Inside a lamp head, a small room for sensor and leads must stay dry while the space round it is open to the weather. An upright plastic wall, 1.6 mm wide on top, rings the room. Along its middle it measures 36 x 46.2 mm, with corners of 4 mm radius. A flat plastic back, 1.8 mm thick, closes over it and stops 1.3 mm short of the wall.

Your seal fills that gap. From the room's middle, keep clear of a cable bush 8 mm across at (-9, 16.4), a breather patch 8 mm across at (9, 15.9), and screw posts 6 mm across at (±23, 20.4) and (±23, -20.1). The back's lower edge runs 24.6 mm below the middle, 0.1 mm from the head's outer wall.

Only small ST1.7 screws hold the back, and it bends easily, so closing force must be low. It is fitted to the back before assembly. 100,000 a year, -10 °C to about 75 °C.

Low force on a thin, flexible back rules out solid rubber and points to sponge. Closed-cell EPDM doesn't soak up water and stands the heat.

Sponge needs more squeeze than solid rubber to close its surface against a wall. A 2 mm sheet in the 1.3 mm gap is squeezed by 0.7 mm, or 35%.

The ring is 3 mm wide on the middle line of the 1.6 mm wall. That leaves 0.7 mm to spare on each side of the wall. It is placed by hand, lined up with the back's lower edge, where it ends flush. From there it may stray 0.7 mm upward, or 0.5 mm sideways before it meets a screw post. Its outside, 39 x 49.2 mm, clears the screw posts by 0.5 mm; its inside, 33 x 43.2 mm, clears the cable bush and the breather.

It is cut with a steel-rule die from self-adhesive sheet, so it sticks to the back and arrives with it. The die needs only a plain outline of even width, and no mould has to be paid for.

The model, in OpenSCAD:

```openscad
// Back gasket. y = 0 is the lamp head's hinge line, so the room's middle lies at (0, -35.9); z = 0 is the face that sticks to the back.

$fn = 96;

// the sealed room for sensor and leads, along its gasket's middle
ROOM_W = 36;
ROOM_H = 46.2;
ROOM_Y = -35.9;
ROOM_R = 4;
SPONGE_W = 3;
SPONGE_T = 2;

// The middle of the back gasket, moved outward.
module room(grow) {
    translate([0, ROOM_Y])
        offset(r = ROOM_R + grow)
            square([ROOM_W - 2 * ROOM_R, ROOM_H - 2 * ROOM_R], center = true);
}

module gasket() {
    linear_extrude(height = SPONGE_T)
        difference() {
            room(SPONGE_W / 2);
            room(-SPONGE_W / 2);
        }
}

gasket();
```
